- A belt runs over an idler inside a lifting mast. This part holds the idler's stud at the height that gives the right tension.
- Datum: the stud's axis at mid-travel, z = 0, where it meets the back face of the mast's web, x = 0.
- Stud: slides in a slot in the web, 5 mm up or down. It has an M6 thread, open to the back, by which it is locked.
- Jack screw: M5 × 40, hanging from the mast's cap, 6 mm behind the web; its tip is at z = 14.5.
- Room: cap's underside at z = 50; below it, on the web's back face, the head of an M4 button screw, 7.6 mm across and 2.2 mm high, centred at y = 0, z = 40; back cover 22.5 mm behind the web, including any screw head.
- Load: two belt strands of 100 N, so 200 N downward, permanently.
- Quantity: 50 a year.

Two screws at right angles have to meet in one small block: one pulls it up, the other clamps the stud through it. A piece of 25 × 12 mm flat bar does this. It is sawn 42 mm long, drilled and tapped, with no milling.

The 12 mm thickness puts the jack screw's thread in the middle of the block, 6 mm from the web. The top is at z = 30, so the M5 thread holds 15.5 mm of screw at mid-travel and 10.5 mm at the lowest position, about two diameters in 6061 aluminium for 200 N. The thread is 23 mm deep, because the screw enters 20.5 mm when the idler is right up. The block's top is then at z = 35, 1.2 mm below the M4 screw's head, so the block can't be made much taller.

A plain 6.6 mm cross hole passes the M6 locking screw. Its head clamps the block flat on the web, while the jack screw goes on carrying the belt.

The part in CadQuery (millimetres):

```python
"""Idler slide. Here x = 0 is the jack screw's axis, so the web's back face is at x = 6; z is as in the brief, at mid-travel."""

import cadquery as cq

CLEAR = {2: 2.4, 2.5: 2.9, 3: 3.4, 4: 4.5, 5: 5.5, 6: 6.6, 8: 9}  # ISO 273, medium

SLIDE_T = 12
SLIDE_W = 25
SLIDE_TOP = 30

# hangs on the jack screw, and carries the screw that locks the idler's stud
part = (
    cq.Workplane("XY", origin=(0, 0, -12))
    .box(SLIDE_T, SLIDE_W, SLIDE_TOP + 12, centered=(True, True, False))
    .faces(">X")
    .workplane(origin=(0, 0, 0))
    .hole(CLEAR[6])
    .faces(">Z")
    .workplane(origin=(0, 0, 0))
    .hole(5, 23)
)

result = part
```
